Both ends of each gripper jaw need a stop that keeps a thin roller cage from creeping out of the gap between jaw and housing wall; with two jaws that makes 24,000 stops a year. Measured from an M2.5 thread in the jaw's end, the jaw reaches 3.0 mm to either side and has a seat 5.0 high and 0.3 deep, the 0.15 mm cage runs at 3.2 on the outer side, and the wall starts at 3.4. In the wall, between two roller tracks centred 2.7 above and below, there is a groove 1.4 high that goes out to 3.9; on the inner side the other jaw's stop passes, beyond a line 3.2 from the thread.

The cage only drifts against this stop, so the load is small and a plain plate will do. At 24,000 a year I pierce and blank it from 1 mm DC01 strip and blacken it.

It is 4.8 mm high, which leaves 0.2 in the jaw's seat. The seat keeps it from turning, so one screw through a 2.7 mm hole is enough.

The straight outer edge ends at 3.2 mm, in the middle of the cage's thickness, and would catch only half of it. A small nose at mid-height therefore goes on to 3.65 mm, right across the cage and into the wall's groove, with 0.25 mm left at its tip. It tapers, so it also stays clear of the groove's sides and of the tracks.

On the inner side the plate ends at 2.9 mm, 0.3 short of the middle, where the other jaw's plate goes by.

CAD program (build123d, mm):

```python
"""End plate."""

from build123d import *

PLATE_T = 1
PLATE_H = 4.8
PLATE_OUTER = 3.2
PLATE_INNER = 2.9
PLATE_R = 0.5
PLATE_HOLE_D = 2.7
NOSE_L = 0.45                   # reaches into a groove between the wall's tracks and stops the cage
NOSE_ROOT = 1.4


def end_plate_corners():
    half = [(PLATE_INNER, PLATE_H / 2), (-PLATE_OUTER, PLATE_H / 2), (-PLATE_OUTER, NOSE_ROOT / 2), (-PLATE_OUTER - NOSE_L, NOSE_ROOT / 2 - NOSE_L)]
    return half + [(x, -y) for x, y in half[::-1]]


with BuildPart() as plate:
    with BuildSketch() as outline:
        Polygon(*end_plate_corners(), align=None)
        fillet(outline.vertices(), PLATE_R)
        Circle(PLATE_HOLE_D / 2, mode=Mode.SUBTRACT)
    extrude(amount=PLATE_T)

result = plate.part
```
